A drone's removable boom must seat one way only, must not roll or slide, and must connect its wiring as it goes in; this part, fixed to the boom's side, does all three. From the boom's axis: the boom's aluminium sleeve is 33 mm across, with a 33 x 17 mm window in the middle and pilot holes for 2.2 mm tapping screws 20 mm to each side of the middle. The body's pocket is 48 mm along the boom and 25 mm high, with 3 mm corners and one corner cut 5 mm at 45 degrees; its mouth is 17.5 mm out, and screw heads stand in it from 26.6 mm. An electrical plug, 31 x 15 mm with 3 mm corners, sits from 14.5 to 24 mm out. A drifting landing rolls the boom with 27 N m. It is used outdoors and refitted daily; 400 a year.

The plug's face is 24 mm out, so the block ends there too and protects the plug's edges. That puts 6.5 mm of it inside the pocket and leaves 2.6 mm to the screw heads.

It follows the pocket's outline with 0.1 mm play in all, cut corner included, and a 0.8 mm chamfer leads it in. At about 21 mm from the axis, 27 N m is 1.3 kN on the long flank, only about 5 MPa, so 6061-T6 is strong enough. Hard anodising resists the wear of daily fitting.

The back is hollowed to 33.1 mm diameter and wraps the sleeve, which gives roughly 670 mm² for adhesive round its window. The roll puts about 2.5 MPa on that bond. Two screws hold the block while it cures; their seats lie 5.5 mm below the face. A 31.1 x 15.1 mm opening through the middle takes the plug. All of this is milled, then tumbled.

CAD program (FreeCAD, mm):

```python
"""Boom key. Enters the body's pocket, so that the boom can neither roll nor slide, and carries the plug.
The boom's axis is the x axis, and the pocket lies toward -z: 24 mm out is z = -24."""

import FreeCAD as App
import Part
from FreeCAD import Vector

BOND = 0.1                                        # glue gap on a diameter
KEY, KEY_BACK, KEY_LIP, KEY_PLAY, KEY_CHAMFER = (48, 25), -24, -11.5, 0.1, 0.8
KEY_CORNER, KEY_SCREW_X, KEY_SCREW_SEAT = 5, 20, -18.5
PLUG = (31, 15)
SLEEVE_D = 33


def holes(places, d, low, high):
    return [Part.makeCylinder(d / 2, high - low, Vector(x, y, low)) for x, y in places]


def slab(outline, low, high, r):
    """Extrudes an outline between two heights, its upright edges rounded."""
    points = [Vector(x, y, low) for x, y in outline]
    face = Part.Face(Part.makePolygon(points + points[:1]))
    solid = face.extrude(Vector(0, 0, high - low))
    upright = [e for e in solid.Edges if e.BoundBox.ZLength > (high - low) / 2]
    return solid.makeFillet(r, upright)


def pad(w, h):
    return [(-w / 2, -h / 2), (w / 2, -h / 2), (w / 2, h / 2), (-w / 2, h / 2)]


KEY_SCREWS = [(side * KEY_SCREW_X, 0) for side in (-1, 1)]


def key_outline(play=0):
    """One corner is cut off, so that the boom and its plug enter one way up only."""
    x, y = (KEY[0] - play) / 2, (KEY[1] - play) / 2
    return [(-x, -y), (x, -y), (x, y - KEY_CORNER), (x - KEY_CORNER, y), (-x, y)]


key = slab(key_outline(KEY_PLAY), KEY_BACK, KEY_LIP, 3)
back_edges = [e for e in key.Edges if abs(e.CenterOfMass.z - KEY_BACK) < 0.01]
key = key.makeChamfer(KEY_CHAMFER, back_edges)
key = key.cut(Part.makeCylinder((SLEEVE_D + BOND) / 2, 2 * KEY[0], Vector(-KEY[0], 0, 0), Vector(1, 0, 0)))
key = key.cut(slab(pad(PLUG[0] + BOND, PLUG[1] + BOND), KEY_BACK, 0, 3))
for hole in holes(KEY_SCREWS, 2.4, KEY_BACK, 0) + holes(KEY_SCREWS, 4.6, KEY_BACK, KEY_SCREW_SEAT):
    key = key.cut(hole)

result = key
Part.show(result)
```
